Base of a small line-following robot car that pupils assemble; 3,000 a year. Datum: middle of the wheel axle, x toward the tail, y across.

- Top face flat, 12 mm above the floor.
- Two motors lie on it along the axle, their cans from y = ±39 to ±53. The gearboxes beyond must hang free. Clamp screws: M2 at x ±9.25, y ±48.2.
- Circuit board posts: M3 at x -22.9 and 15.9, y ±31.6.
- Two ball holders, pressed from below into 12.3 mm holes at x -130.5, y ±44.5.
- Sensor board against the underside: M3 at x -131.8, y ±12.3. Its plug, 15.3 mm wide, rises between these screws at the same x. Lamps, 3.8 mm across, rise at x -136, y 0, ±6.1 and ±18.3.
- A hand leans with 20 N midway between axle and balls; the base must neither break nor touch the floor.
- Pupils add parts of their own.

Everything mates in one plane, so this is a flat plate, and at 3,000 a year laser cutting needs no tool. I choose cast acrylic: it insulates under pupils' wiring and cuts cleanly.

The hand's 20 N over 130.5 mm gives about 650 N mm. The neck is 45 mm wide, less two 3.6 mm slots: 6 x 650 / (37.8 x 3²) = 11 MPa, far below the 70 MPa or so at break. At 3 mm it sags about 3 mm; at 2 mm it would sag nearly 11 mm and reach the floor.

The plate is 105 mm wide at both ends, for the motors and the ball holders. Its edge at y = 52.5 stops just short of the gearboxes. At the nose, two round lugs carry the sensor board's screws, with a notch between them for the plug. The front edges slant back toward the lugs, which clears the outer lamps. Large radii lead into the neck. Spare holes, slots and cable tie slots serve the pupils' additions.

The part in build123d (millimetres):

```python
"""Chassis. x and y run from the middle of the axle; z = 0 is the plate's underside, 9 mm above the floor."""

import math
from build123d import *

CUT = Mode.SUBTRACT
SIDES = (-1, 1)  # left, right
M2_HOLE, M3_HOLE = 2.2, 3.2


def row(count, pitch):
    """Evenly spaced places about 0."""
    return [(k - (count - 1) / 2) * pitch for k in range(count)]


PLATE_L, PLATE_W, PLATE_T = 170, 105, 3
TAIL_X = 27.5
NOSE_X = TAIL_X - PLATE_L
EDGE_Y, NECK_Y, LOBE_X = PLATE_W / 2, 22.5, -118.5
LOBE_R, LOBE_SWEEP = 7, 19.5  # front corner of a lobe, and the slant of its front edge
LOBE_TIP_X = NOSE_X + LOBE_R - LOBE_R / math.tan(math.radians(45 - LOBE_SWEEP / 2))
SENSOR_X, SENSOR_SCREW_Y, LUG_R, NOTCH_DEPTH = -131.8, 12.3, 3.6, 2
LUG_ROOT_Y = EDGE_Y - (SENSOR_X - LOBE_TIP_X) / math.tan(math.radians(LOBE_SWEEP))
PLATE_CORNERS = [  # x, y, radius: the right half, from the tail to the nose
    (24, 31.5, 3), (TAIL_X, 34.5, 4), (TAIL_X, EDGE_Y, 7), (-28, EDGE_Y, 10), (-38.6, NECK_Y, 21), (LOBE_X, NECK_Y, 16),
    (LOBE_X, EDGE_Y, 6.5), (LOBE_TIP_X, EDGE_Y, LOBE_R), (SENSOR_X, LUG_ROOT_Y, 0), (SENSOR_X, SENSOR_SCREW_Y - LUG_R, 0),
    (SENSOR_X + NOTCH_DEPTH, SENSOR_SCREW_Y - LUG_R, 1)]
PLATE_SLOTS = [  # x, y, length, width, angle: each on both sides
    (-99.5, 11.4, 22.5, 3.6, 0), (-63.2, 11.4, 22.5, 3.6, 0), (-119, 7.8, 8.6, 3.4, 90), (-122.7, 38, 6.6, 3.2, 50), (-13.9, 10, 6, 3, 90),
    (-2.5, 18.5, 11, 5.5, 37)]
TAIL_SLOT_X, TAIL_SLOT = 12.5, (10, 6)  # on the centre line
PLATE_TWIN_HOLES = [(-132.3, 24.5, 3), (-137.2, 35.6, 2.2), (-25.5, 36.8, 3.4)]  # x, y, d: spare, on both sides
PLATE_ODD_HOLES = [(-31.5, -18, 4), (13.2, -19.3, 4), (-17, 32.5, 4), (21.7, -36.3, 3.4), (21.7, 46, 3.4)]  # spare
TIE_W, TIE_SLOTS, SPARE_BRACKET_Y = 2.8, [(32.3, 4.5), (42.6, 3.6)], 37.6  # beside the motors: cable tie slots (y, length) and spare holes
MOON_TIP_X, MOON_TIP_Y, MOON_TIP_W, MOON_BACK_X, MOON_W = -38, 13.6, 2.6, -47.3, 4.5
CASTER_X, CASTER_Y = -130.5, 44.5
CUP_HOLE = 12.3
BRACKET_X, BRACKET_Y = 9.25, 48.2  # its screws
CARRIER_X = -3.5
STANDOFFS = [(x, y) for x in row(2, 38.8) for y in row(2, 63.2)]


def rounded_outline(corners):
    """A shape that is symmetric about x, from the corners (x, y, radius) of its +y half."""
    corners = corners + [(x, -y, r) for x, y, r in reversed(corners)]
    with BuildSketch() as outline:
        Polygon(*[corner[:2] for corner in corners], align=None)
        for x, y, r in corners:
            if r:
                fillet(outline.vertices().sort_by_distance((x, y, 0))[0], r)
    return outline.sketch


outline = rounded_outline(PLATE_CORNERS)
with BuildPart() as chassis:
    with BuildSketch() as plan:
        add(outline)
        with Locations(*[(SENSOR_X, s * SENSOR_SCREW_Y) for s in SIDES]):
            Circle(LUG_R)
            Circle(M3_HOLE / 2, mode=CUT)
        for s in SIDES:
            fillet(plan.vertices().sort_by_distance((SENSOR_X, s * (SENSOR_SCREW_Y + LUG_R), 0))[0], 1.5)
        with Locations(*[(CARRIER_X + x, y) for x, y in STANDOFFS]):
            Circle(M3_HOLE / 2, mode=CUT)
        for s in SIDES:
            with Locations((CASTER_X, s * CASTER_Y)):
                Circle(CUP_HOLE / 2, mode=CUT)
            for x, y, length, width, angle in PLATE_SLOTS:
                with Locations((x, s * y)):
                    SlotOverall(length, width, rotation=s * angle, mode=CUT)
            for x, y, d in PLATE_TWIN_HOLES:
                with Locations((x, s * y)):
                    Circle(d / 2, mode=CUT)
            with Locations((-BRACKET_X, 0), (BRACKET_X, 0)):
                with Locations((0, s * BRACKET_Y)):
                    Circle(M2_HOLE / 2, mode=CUT)
                with Locations((0, s * SPARE_BRACKET_Y)):
                    Circle(M3_HOLE / 2, mode=CUT)
                for y, length in TIE_SLOTS:
                    with Locations((0, s * y)):
                        RectangleRounded(TIE_W, length, 0.5, mode=CUT)
        for x, y, d in PLATE_ODD_HOLES:
            with Locations((x, y)):
                Circle(d / 2, mode=CUT)
        with Locations((TAIL_SLOT_X, 0)):
            SlotOverall(*TAIL_SLOT, mode=CUT)
    extrude(amount=PLATE_T)
    with BuildSketch() as crescent:
        with BuildLine():
            back = ThreePointArc((MOON_TIP_X, -MOON_TIP_Y), (MOON_BACK_X, 0), (MOON_TIP_X, MOON_TIP_Y))
            inner_x, inner_y = MOON_TIP_X + 1, MOON_TIP_Y - MOON_TIP_W
            hollow = ThreePointArc((inner_x, -inner_y), (MOON_BACK_X + MOON_W, 0), (inner_x, inner_y))
            Line(back @ 0, hollow @ 0)
            Line(back @ 1, hollow @ 1)
        make_face()
        fillet(crescent.vertices(), 1)
    extrude(amount=PLATE_T, mode=CUT)

result = chassis.part
```
